The right flank of a withdrawable breaker's moulded body needs a plate that carries wheels, clamp and lifting points, 2,000 a year. In mm back from and above the front wheel's axle, on the body's flat side: wheel studs at 0/0 and 120/0 and a shutter stud at 135/39, all with 8 mm shanks; M6 screws into the body at 65 and 120 back, each 37 below and 43 above; M4 screws at -1/-34 and 12/-34; lifting holes for 15 mm hooks at -31/49 and 158/26; and a steel bar, 15 high and centred 26 above, that enters the body from 9 to 35 back. An M8 clamp bolt swings in from outside to 43 mm off the body's side, 26 above, and its nut seats 58 in front of the axle; the bar backs that seat against 9.7 kN, while the plate lifts a 60 kg body, at worst on two of four slings.

Most of this is one flat plate with holes, plus a single seat at right angles, so it is laser-cut and bent from 3 mm DC01, which also takes the welds of studs and bar.

The front edge turns outward into a flange 40 mm high. Its slot is 8.4 mm wide and open to the outside, so the M8 bolt swings in without its nut being taken off. The soft sheet relies on the bar behind it for the clamp's load. The bar's hooked end passes in through a window with 0.3 mm all round.

The stud holes are 8.1 mm, so the wheels are located before welding. The lifting holes are 16 mm. A rear ear leaves 8 mm of steel behind its hole, and the raised front corner leaves 6 mm above the other. At about 300 N a hole, 2 x 6 x 3 mm² shears at 8 MPa.

Hands and slings touch the edges, so the plate is tumbled. Zinc follows the welding.

The part in build123d (millimetres):

```python
"""Right cheek. x runs outward from the breaker's middle, y back and z up: the body's side is at x = 194, the front wheel's axle at y = 85, z = 112."""

import math
from build123d import *

def polar(centre, radius, angle):
    return (centre[0] + radius * math.cos(math.radians(angle)), centre[1] + radius * math.sin(math.radians(angle)))


def heading(start, end):
    return math.degrees(math.atan2(end[1] - start[1], end[0] - start[0]))


def about(middle, half):
    return (middle - half, middle + half)


def grown(span, by):
    return (span[0] - by, span[1] + by)


RIGHT = (1, 0, 0)
REAR = (0, 1, 0)
UP = (0, 0, 1)
ORIGIN = (0, 0)
CLEAR = {3: 3.4, 4: 4.5, 5: 5.5, 6: 6.6, 8: 9}
KEY_SCREWS = [(y, 78) for y in (84, 97)]
RAIL_TOP = 100
WHEEL_D = 24
LIFTING_HOLES = [(54, 161), (243, 138)]  # for four slings, before and behind the breaker's centre of mass
WHEELS = [(y, RAIL_TOP + WHEEL_D / 2) for y in (85, 205)]
SWING_X = 237
SWING_Z = 138
SWING_SLOT = 8.4
SHUTTER_STUD = (220, 151)
BODY_HALF = 194
BODY_BACK = 228
CHEEK_T, CHEEK_FRONT, CHEEK_TOP, CHEEK_REACH = 3, 27, 163, 247
CHEEK_BAR_T = 15
CHEEK_BAR_Z = about(SWING_Z, CHEEK_BAR_T / 2)
CLAW_Y = (94, 120)
CHEEK_SCREWS = [(y, z) for y in (150, 205) for z in (75, 155)]


def outline(*corners, r=0):
    """A polygon with its corners rounded by r; a corner (u, v, radius) has a radius of its own."""
    if sum(a[0] * b[1] - a[1] * b[0] for a, b in zip(corners, corners[1:] + corners[:1])) < 0:
        corners = corners[::-1]
    turns = []
    for before, corner, after in zip(corners[-1:] + corners[:-1], corners, corners[1:] + corners[:1]):
        radius = corner[2] if len(corner) > 2 else r
        arrive, leave = heading(before, corner), heading(corner, after)
        half = ((leave - arrive + 180) % 360 - 180) / 2
        back = radius * abs(math.tan(math.radians(half)))
        crown = polar(corner, radius / math.cos(math.radians(half)) - radius, arrive + half + math.copysign(90, half))
        turns.append([polar(corner, -back, arrive), crown, polar(corner, back, leave)] if back > 0.05 else [corner[:2]])
    edges = [Edge.make_line(first[-1], second[0]) for first, second in zip(turns, turns[1:] + turns[:1]) if math.dist(first[-1], second[0]) > 1e-6]
    with BuildSketch() as sketch:
        make_face(edges + [Edge.make_three_point_arc(*turn) for turn in turns if len(turn) == 3])
    return sketch.sketch


def rect(u, v, r=0, at=(ORIGIN,)):
    """A rectangle between the spans u and v, repeated at each shift."""
    with BuildSketch() as sketch:
        with Locations(*[(sum(u) / 2 + du, sum(v) / 2 + dv) for du, dv in at]):
            if r:
                RectangleRounded(abs(u[1] - u[0]), abs(v[1] - v[0]), r)
            else:
                Rectangle(abs(u[1] - u[0]), abs(v[1] - v[0]))
    return sketch.sketch


def discs(d, *centres):
    with BuildSketch() as sketch:
        with Locations(*(centres or [ORIGIN])):
            Circle(d / 2)
    return sketch.sketch


def belt(*circles):
    """The outline that a belt takes, anticlockwise round (centre, radius) circles; a negative radius is a hollow."""
    pairs = list(zip(circles, circles[1:] + circles[:1]))
    normals = [heading(a, b) - math.degrees(math.acos((ra - rb) / math.dist(a, b))) for (a, ra), (b, rb) in pairs]
    with BuildSketch() as sketch:
        with BuildLine():
            for k, ((a, ra), (b, rb)) in enumerate(pairs):
                arrive, leave = normals[k - 1], normals[k]
                wrap = (leave - arrive) % 360 if ra > 0 else -((arrive - leave) % 360)
                ThreePointArc(polar(a, ra, arrive), polar(a, ra, arrive + wrap / 2), polar(a, ra, leave))
                Line(polar(a, ra, leave), polar(b, rb, leave))
        make_face()
    return sketch.sketch


def slot(start, end, wide):
    return belt((start, wide / 2), (end, wide / 2))


def arc_band(centre, inner, outer, start, end):
    with BuildSketch() as sketch:
        with BuildLine():
            for radius in (inner, outer):
                CenterArc(centre, radius, start, end - start)
            for angle in (start, end):
                Line(polar(centre, inner, angle), polar(centre, outer, angle))
        make_face()
    return sketch.sketch


def across(axis, at):
    return {"x": Plane.YZ.offset(at), "y": Plane.XZ.offset(-at), "z": Plane.XY.offset(at)}[axis]


def pad(axis, span, sketch, draft=0, mode=Mode.ADD):
    """Extrudes a sketch along an axis from one end of the span to the other; with draft it narrows on the way."""
    way = Vector({"x": RIGHT, "y": REAR, "z": UP}[axis]) * math.copysign(1, span[1] - span[0])
    faces = [across(axis, span[0]) * face for face in sketch.faces()]
    faces = [face if face.normal_at().dot(way) > 0 else -face for face in faces]
    extrude(faces, amount=abs(span[1] - span[0]), dir=way, taper=draft, mode=mode)


def pocket(axis, span, sketch, draft=0):
    pad(axis, span, sketch, draft, Mode.SUBTRACT)


def holes(axis, span, d, *centres):
    pocket(axis, span, discs(d, *centres))


def fold(axis, span, corner, legs, t, r=None):
    """Turns the square corner between two sheets into a bend with a relief at each end; legs: the ways they run from it."""
    r = r or t
    centre = (corner[0] + legs[0] * (r + t), corner[1] + legs[1] * (r + t))
    relief = rect(*[(c, c + leg * (r + 1.5 * t)) for c, leg in zip(corner, legs)])
    square = rect((corner[0], centre[0]), (corner[1], centre[1]))
    pocket(axis, (span[0] - t, span[0]), relief)
    pocket(axis, (span[1], span[1] + t), relief)
    pocket(axis, span, square)
    middle = heading(centre, corner)
    pad(axis, span, arc_band(centre, r, r + t, middle - 45, middle + 45))


web, flange = (BODY_HALF, BODY_HALF + CHEEK_T), (CHEEK_FRONT, CHEEK_FRONT + CHEEK_T)
(low, high), ear = about(SWING_Z, 20), LIFTING_HOLES[1][0] + 16
with BuildPart() as cheek:
    pad("x", web, outline((CHEEK_FRONT, low), (45, low, 3), (70, 60, 5), (BODY_BACK + 2, 60, 5), (BODY_BACK + 2, 96, 10), (ear, 124, 10), (ear, CHEEK_TOP, 8),
                          (78, CHEEK_TOP, 3), (66, 175, 6), (42, 175, 6), (38, high, 1), (CHEEK_FRONT, high)))
    pad("y", flange, outline((BODY_HALF, low), (CHEEK_REACH, low, 4), (CHEEK_REACH, high, 4), (BODY_HALF, high)))
    fold("z", (low, high), (BODY_HALF, CHEEK_FRONT), (1, 1), CHEEK_T)
    pocket("y", flange, slot((SWING_X, SWING_Z), (260, SWING_Z), SWING_SLOT))
    pocket("x", web, rect(grown(CLAW_Y, 0.3), grown(CHEEK_BAR_Z, 0.3)))
    holes("x", web, CLEAR[6], *CHEEK_SCREWS)
    holes("x", web, 8.1, *WHEELS, SHUTTER_STUD)
    holes("x", web, CLEAR[4], *KEY_SCREWS)
    holes("x", web, 16, *LIFTING_HOLES)

result = cheek.part
```
